A folded aluminium bracket, 3 mm thick, carries a robot's touch screen. It needs props so that the screen does not spring when touched. Two a robot, 400 a year.

In side view, with y rearward from the drive axle and z above the floor:
- the bracket's foot has its upper face at z 993, between upright legs whose inner faces are at y -260.5 and -78;
- the underside of the screen's seat rises rearward at 48 degrees through y -225, z 1094.6, and ends at y -193;
- the inside corners between foot and legs have 3 mm radii;
- the prop is welded to both faces;
- the worst touch is 30 N square to the screen, at y -195, z 1176; one prop must be able to take it alone.

Keep it light, since it sits at the top of a tall machine.

A flat plate on edge is stiff in just the plane where the screen pushes, so the rib needs no folds. I laser cut it from 3 mm 5052, the same alloy family and thickness as the bracket's sheet, which makes for even welds, and tumble the edges.

The foot is 169 mm long, from y -254 to -85. It stops 6.5 to 7 mm short of the legs and so clears the bend radii. The sloping edge follows the seat up to its end, and from there a straight edge falls to a 10 mm high heel at the rear.

A touch of 30 N makes about 3.6 N·m about the middle of the foot. Spread over 169 mm, that is a pair of forces of only 21 N at the ends. The middle of the plate does little, so I cut it out and leave a band 16 mm wide all round, with 5 mm radii in the window's corners.

CAD program (CadQuery, mm):

```python
"""Head rib. Welded into the head bracket, it props the screen's seat from the foot."""

import math
import cadquery as cq

WALL = 3  # of the formed ABS shell in front of the screen, not of this rib
HEAD_SLOPE = 48
SCREEN_Y = -249
SCREEN_Z = 1116
SLOPE = cq.Plane(
    origin=(0, SCREEN_Y, SCREEN_Z),
    xDir=(1, 0, 0),
    normal=(0, -math.sin(math.radians(HEAD_SLOPE)), math.cos(math.radians(HEAD_SLOPE))),
)  # outer face of that shell round the screen
BRACKET_T = 3
ROOF_LOW = 986
ROOF_T = 4
ROOF_TOP = ROOF_LOW + ROOF_T
SCREEN_UNIT = (270, 162, 24)
SCREEN_FRONT = -WALL - 2
HEAD_TIP = 48
HEAD_RIB_Y = (-254, -85)
HEAD_RIB_W = 16

(front, back), floor = HEAD_RIB_Y, ROOF_TOP + BRACKET_T
under = cq.Plane(
    origin=SLOPE.toWorldCoords((0, 0, SCREEN_FRONT - SCREEN_UNIT[2] - BRACKET_T)),
    xDir=SLOPE.xDir,
    normal=SLOPE.zDir,
)
knee, tip = (
    under.toWorldCoords((0, v, 0))
    for v in ((front - under.origin.y) / under.yDir.y, HEAD_TIP)
)

plate = [(front, floor), (back, floor), (back, floor + 10), (tip.y, tip.z), (knee.y, knee.z)]
window = (
    cq.Workplane("YZ")
    .polyline(plate)
    .close()
    .offset2D(-HEAD_RIB_W)
    .extrude(BRACKET_T, both=True)
    .edges("|X")
    .fillet(5)
)
rib = cq.Workplane("YZ").polyline(plate).close().extrude(BRACKET_T / 2, both=True).cut(window)

result = rib
```
